- Foot of an air lock: pressed on a flat steel land between two rails, it keeps a boring head from sliding.
- Datum: the lock's axis, upright, and the land's surface.
- Above: a stem with a flat foot 22 mm in diameter and an 8.4 mm bore, through which an M8 screw reaches the piston rod.
- Below: a 2 mm friction lining with a 22 mm hole in its middle covers the underside. Nothing may stand out past the lining.
- Room: the rails' feet begin 42.5 mm behind the axis and 46.5 mm ahead of it, and rise 4.4 mm above the land.
- Motion: 22.5 mm down to clamp, and up again to free the head.
- Load: 1,005 N at 8 bar, to be spread over the lining.
- Oil, wood dust.
- 600 pieces a year.

The foot has to spread 1,005 N over a lining and fit between two rail feet. A round plate does this whichever way it is turned on its screw. It is cut from S235 plate, drilled, countersunk and blackened.

The diameter of 76 mm leaves 4.5 mm to the nearer rail foot. With the lining's 22 mm hole, the load spreads over 4,156 mm², which is 0.24 MPa.

The single M8 screw is countersunk from below, so its head ends level with the underside, 2 mm short of the lining's face. The head takes 4.5 mm of the 7.94 mm thickness and leaves 3.5 mm of plain hole above it.

Bending is low. Half the load, 503 N, acts 12.2 mm outside the stem's push, and the section through the countersink has a modulus of 650 mm³: 503 x 12.2 / 650 = 9 MPa.

The part in CadQuery (millimetres):

```python
"""Lock disc. z is the lock's axis, upward; z = 0 is the disc's underside, 2 mm above the land when clamped."""

import cadquery as cq

DECK_T = 7.94
CLAMP_DISC_D = 76
CLEAR = {3: 3.4, 4: 4.5, 5: 5.5, 6: 6.6, 8: 9, 10: 11}
SUNK_HEAD = 2.24  # ISO 10642 head, in thread diameters

disc = (
    cq.Workplane("XY")
    .circle(CLAMP_DISC_D / 2)
    .extrude(DECK_T)
    .faces("<Z")
    .workplane()
    .cskHole(CLEAR[8], SUNK_HEAD * 8, 90)
)

result = disc
```
